This part carries one guide rail and the drive racks on the first 2,000 mm section of a welding robot's floor track. Take x across from its centre line and y from the section's outer end.

It sits on a steel box beam that spans x −75 to 25. Rail and racks sit in one plane, 20 mm above the beam. The rail is 28 mm wide, centred at x −25, with M8 screws every 80 mm from y 120. The racks are 24 mm square with their backs at x 30, and M6 screws at x 38 every 125.66 mm from y 247.5. Both must lie straight and parallel. Below the seat plane a 3 mm floor sheet starts at x 61.

The pinion pushes up to 4 kN along the rack and 1.5 kN against its back. Each rail block presses with about 3 kN. The next section butts against the far end. We need 300 a year.

Rail and rack need one straight reference, and welding a bar to the beam bends it. So the seat is sawn from 120 × 25 mm flat bar in S235, which welds easily, and is milled only once it sits on its beam.

Milling takes 5 mm off the two seats and leaves them 20 mm thick. Between them stands a rib 41 mm wide and 4 mm high, from x −11 to 30. The rail lies against one side of it and the racks against the other, so one setup makes both parallel. The pinion's 1.5 kN of separating force pushes the rack into the rib and not against its screws.

Along the rack, 4 kN over its eight screws is 500 N each. The 25 M8 threads, one of them spare, and the 14 M6 threads run right through the 20 mm. The inner edge at x 60 stops 1 mm short of the floor sheet.

The part in CadQuery (millimetres):

```python
"""Near rack seat. Its length, the brief's y, runs along z here. The milled top looks to -Y, and the underside lies at y = 12.5."""

import math
import cadquery as cq

BED_START = -1550
SECTION = 2000  # the bed is three weldments, each milled as one and then dowelled and bolted to the next
RAIL_X = 225
RAIL_W = 28
RAIL_PITCH = 80
SEAT_X, SEAT_W, SEAT_T = 200, 120, 20
SEAT_STOCK, SHOULDER_H = 5, 4  # the left rail and the racks lie against the two sides of one milled rib; the carriage lines up the right rail
RACK_MODULE, RACK_SIZE, RACK_TEETH, RACK_COUNT, TRACK_TEETH = 2, 24, 160, 5, 30
DRIVE_X, DRIVE_Y = -118, -360
RACK_LINE = DRIVE_X - RACK_MODULE * TRACK_TEETH / 2
RACK_BACK = RACK_LINE + RACK_MODULE - RACK_SIZE
RACK_LENGTH = RACK_TEETH * math.pi * RACK_MODULE
RACK_STARTS = [DRIVE_Y + (k - 1) * RACK_LENGTH for k in range(RACK_COUNT)]


def row(count, pitch):
    return [(k - (count - 1) / 2) * pitch for k in range(count)]


RACK_ROW, RACK_SCREW_X = [RACK_LENGTH / 2 + y for y in row(8, RACK_LENGTH / 8)], RACK_LINE - 14
RACK_SCREWS_Y = [start + y for start in RACK_STARTS for y in RACK_ROW]
UNDERSIDE = (SEAT_T + SEAT_STOCK) / 2
SEAT_FACE, SEAT_ROW = UNDERSIDE - SEAT_T, [SECTION / 2 + y for y in row(SECTION // RAIL_PITCH, RAIL_PITCH)]
RIB_SIDES = (SEAT_X - RAIL_X + RAIL_W / 2, SEAT_X + RACK_BACK)

rail_taps = [(SEAT_X - RAIL_X, y) for y in SEAT_ROW]
rack_taps = [(RACK_SCREW_X + SEAT_X, y - BED_START) for y in RACK_SCREWS_Y if 0 < y - BED_START < SECTION]
seat_plane = cq.Workplane("XZ", origin=(0, SEAT_FACE, 0))

result = (
    cq.Workplane("XY")
    .polyline([
        (-SEAT_W / 2, UNDERSIDE),
        (-SEAT_W / 2, SEAT_FACE),
        (RIB_SIDES[0], SEAT_FACE),
        (RIB_SIDES[0], SEAT_FACE - SHOULDER_H),
        (RIB_SIDES[1], SEAT_FACE - SHOULDER_H),
        (RIB_SIDES[1], SEAT_FACE),
        (SEAT_W / 2, SEAT_FACE),
        (SEAT_W / 2, UNDERSIDE),
    ])
    .close()
    .extrude(SECTION)
    .copyWorkplane(seat_plane)
    .pushPoints(rail_taps)
    .hole(8, SEAT_T + 3)
    .copyWorkplane(seat_plane)
    .pushPoints(rack_taps)
    .hole(6, SEAT_T + 2)
)
```
